In the winding heads of a 600 V motor, two phases lie as rings one inside the other and must be insulated from each other. One piece is needed at each end of the core, 4,000 a year.
- The inner ring of coils ends at radius 72.7 mm; the outer ring starts at 73.0.
- Both run from 17 to 35 mm beyond the core's end.
- Insulation must reach at least 3 mm past the coils on both sides.
- There may be no open gap round the circle.
- The outer ring has a space of 41 degrees between two coils, free up to radius 75.
- It slides on along the axis, before the heads are laced and soaked in resin.

Only 0.3 mm lies between the two rings, so this is one layer of PET film faced with aramid paper, 0.3 mm thick in all. A strip cut on a steel-rule die and rolled hot needs little tooling for 4,000 a year.

It is 26 mm wide: 18 for the coils and 4 proud on each side.

A butt joint could open and bare the phases, so the end laps over the start by about 21 degrees. Two layers don't fit between the coils, but they do in the free space of the outer ring. Fifteen degrees before the start, a 2 mm flat leads the strip outward. It passes the start with 0.2 mm to spare and ends at about radius 74.2, inside the 75 allowed. The lifted part covers about 36 degrees and fits the 41 degree space.

CAD program (CadQuery, mm):

```python
"""Outer separator. z = 0 is an edge of the strip, not the core's end; the edge next to the core lies 13 mm beyond that end."""

from math import cos, radians, sin
import cadquery as cq

TIER_T, HEAD_R, SEPARATOR_T = 6.2, 60, 0.3  # thickness of each ring of coils, formed to a gauge; inner radius of the innermost of the three rings; thickness of the strip
TIER_R = {phase: HEAD_R + k * (TIER_T + SEPARATOR_T) for k, phase in enumerate("WVU")}
HEAD_FROM, HEAD_TO, SEPARATOR_PROUD = 17, 35, 4
SEPARATOR_FROM, SEPARATOR_TO = HEAD_FROM - SEPARATOR_PROUD, HEAD_TO + SEPARATOR_PROUD
SEPARATOR_W = SEPARATOR_TO - SEPARATOR_FROM
LAP, LAP_RISE, LAP_FLAT = 20, 15, 2  # a short flat, LAP_RISE degrees before the strip's start, lifts its end over it


def polar(radius, angle):
    return radius * cos(radians(angle)), radius * sin(radians(angle))


phase = "V"

radius = TIER_R[phase] + TIER_T
outer_r = radius + SEPARATOR_T
flat = polar(LAP_FLAT, 90 - LAP_RISE)


def lifted(radius, angle):
    x, y = polar(radius, angle)
    return x + flat[0], y + flat[1]


middle, lap_middle = (360 - LAP_RISE) / 2, (LAP - LAP_RISE) / 2
strip = (
    cq.Workplane("XY")
    .moveTo(radius, 0)
    .threePointArc(polar(radius, middle), polar(radius, -LAP_RISE))
    .lineTo(*lifted(radius, -LAP_RISE))
    .threePointArc(lifted(radius, lap_middle), lifted(radius, LAP))
    .lineTo(*lifted(outer_r, LAP))
    .threePointArc(lifted(outer_r, lap_middle), lifted(outer_r, -LAP_RISE))
    .lineTo(*polar(outer_r, -LAP_RISE))
    .threePointArc(polar(outer_r, middle), (outer_r, 0))
    .close()
    .extrude(SEPARATOR_W)
)

result = strip
```
